An underwater crawler hangs its housing, lamps and thrusters from two deck halves. Design the right one. Datum: x outward from the centreline, y aft from mid-length.

- Side frame at x 185, 470 long like the deck: M5 screws enter the edge at y ±85, ±200.
- Housing between the halves reaches x 57.7 at their underside, at the round roots of its flange ears. Its brackets take M6 screws from above at (72, -166) and (72, 102).
- Two thrusters below, 52 N each, axis 51 under the deck: four M3 on a 19 square turned 45 degrees, at (130, -113) and (130, 178).
- A vertical thruster, duct 95 across, passes through at (134, 15); its foot reaches the side frame.
- Lamp: M4 at (149, -203.5) and (149, -193).
- Cable ways for 16 mm fittings: (104.5, -138.5), (149, -177).
- A float lies flat on top, on M3 spacers at (175, -155), (105, -65), (175, 145), (105, 155).
- Fresh and salt water; 40 a year.

Many things hang here, and each gram above the tracks costs stability, so the deck is HDPE, which is slightly lighter than water. It is milled from 20 mm sheet: an M5 thread in the edge then keeps 7.5 mm of plastic on each side, and runs 24 deep because plastic threads are weak.

The inner edge at x 58 clears the housing's ear roots by only 0.3 mm, at the underside, and the M6 screws have as much play in their holes, so the two can touch. Before the deck is made, that lower edge needs a 2 mm chamfer, which opens the gap to about 1 mm. The vertical thruster gets a well 100 wide that runs out through the outer edge, since its foot must reach the frame. That leaves a strip 26 wide inside the well, which joins the front and rear of the deck.

A thruster's 52 N at 51 mm makes 2.7 N m, or 70 N on each of two M3 screws. All heads sit in counterbores, so the float lies flat; the M6 ones are 19 across for large washers. The cable ways are 22 across.

The part in CadQuery (millimetres):

```python
"""Right upper deck. It lies at negative x: the brief's outward x is -x here. z is up from the underside."""

import math
import cadquery as cq

PITCH = {2: 0.4, 3: 0.5, 4: 0.7, 5: 0.8, 6: 1, 8: 1.25, 10: 1.5, 12: 1.5, 16: 1.5}
CLEAR = {2: 2.4, 3: 3.4, 4: 4.5, 5: 5.5, 6: 6.6, 8: 9}
HEAD_ROOM = {3: 6, 4: 8, 5: 10, 6: 19}  # M6 with a large washer
HALF_LENGTH = 235
FRAME_X = 185
DECK_T, DECK_CORNER = 20, 6
UPPER_GAP_X = 58
UPPER_SCREW_Y = (-200, -85, 85, 200)
EDGE_THREAD = 24
WELL_D = 100
SPACERS = [(175, -155), (105, -65), (175, 145), (105, 155)]
TUBE_LENGTH = 280
FLANGE_T = 10
FRONT_FACE_Y = -182
REAR_FACE_Y = FRONT_FACE_Y + TUBE_LENGTH + 2 * FLANGE_T
SADDLE_T = 12
SADDLE_SCREW_X = 72
SADDLE_Y = (FRONT_FACE_Y + FLANGE_T + SADDLE_T / 2, REAR_FACE_Y - FLANGE_T - SADDLE_T / 2)
DECK_SINK = {3: 5, 4: 7, 6: 8}
LAMP_X = 149
LAMP_FACE_Y = -221
LAMP_SCREWS = (17.5, 28)
LAMP_PORT = 44
FOOT_REACH = 51
FOOT_HOLES = 19
LEAD_AT = 36
THRUSTER_X, THRUSTER_Y = 130, {"front": -113, "rear": 178}
LIFT_X = FRAME_X - FOOT_REACH
LIFT_Y = 15
LEAD_HOLE_D = 22


def drilled_depth(size, depth):
    return depth + 2 * PITCH[size]


def tapped(body, plane, points, size, depth):
    """Blind tapped holes."""
    return (
        body.copyWorkplane(plane)
        .pushPoints(points)
        .hole(size, depth)
        .copyWorkplane(plane)
        .pushPoints(points)
        .hole(round(size - PITCH[size], 1), drilled_depth(size, depth))
    )


def counterbored(body, plane, points, size, sink):
    return body.copyWorkplane(plane).pushPoints(points).cboreHole(CLEAR[size], HEAD_ROOM[size], sink)


# The thrusters stand at 45 degrees, so the square of foot screws has its corners along x and y.
FOOT_R = FOOT_HOLES / math.sqrt(2)
FOOT_SCREWS = [
    (THRUSTER_X + dx, y + dy)
    for y in THRUSTER_Y.values()
    for dx, dy in ((FOOT_R, 0), (0, FOOT_R), (-FOOT_R, 0), (0, -FOOT_R))
]
FRONT_LEAD = (THRUSTER_X - LEAD_AT / math.sqrt(2), THRUSTER_Y["front"] - LEAD_AT / math.sqrt(2))
LAMP_LEAD = (LAMP_X, LAMP_FACE_Y + LAMP_PORT)
LAMP_DECK_SCREWS = [(LAMP_X, LAMP_FACE_Y + behind) for behind in LAMP_SCREWS]
SADDLE_DECK_SCREWS = [(SADDLE_SCREW_X, y) for y in SADDLE_Y]
SPACER_THREAD = 9


def make_left_upper_deck():
    top = cq.Workplane("XY", origin=(0, 0, DECK_T))
    edge = cq.Workplane("YZ", origin=(FRAME_X, 0, DECK_T / 2))
    deck = (
        cq.Workplane("XY")
        .moveTo((UPPER_GAP_X + FRAME_X) / 2, 0)
        .rect(FRAME_X - UPPER_GAP_X, 2 * HALF_LENGTH)
        .extrude(DECK_T)
        .edges("|Z")
        .fillet(DECK_CORNER)
    )
    well = (
        cq.Workplane("XY")
        .moveTo(LIFT_X + WELL_D / 2, LIFT_Y)
        .slot2D(2 * WELL_D, WELL_D)
        .extrude(DECK_T)
    )
    deck = deck.cut(well)
    deck = deck.copyWorkplane(top).pushPoints([FRONT_LEAD, LAMP_LEAD]).hole(LEAD_HOLE_D)
    for size, points in ((3, FOOT_SCREWS), (4, LAMP_DECK_SCREWS), (6, SADDLE_DECK_SCREWS)):
        deck = counterbored(deck, top, points, size, DECK_SINK[size])
    deck = tapped(deck, top, SPACERS, 3, SPACER_THREAD)
    return tapped(deck, edge, [(y, 0) for y in UPPER_SCREW_Y], 5, EDGE_THREAD)


result = make_left_upper_deck().mirror("YZ")
```
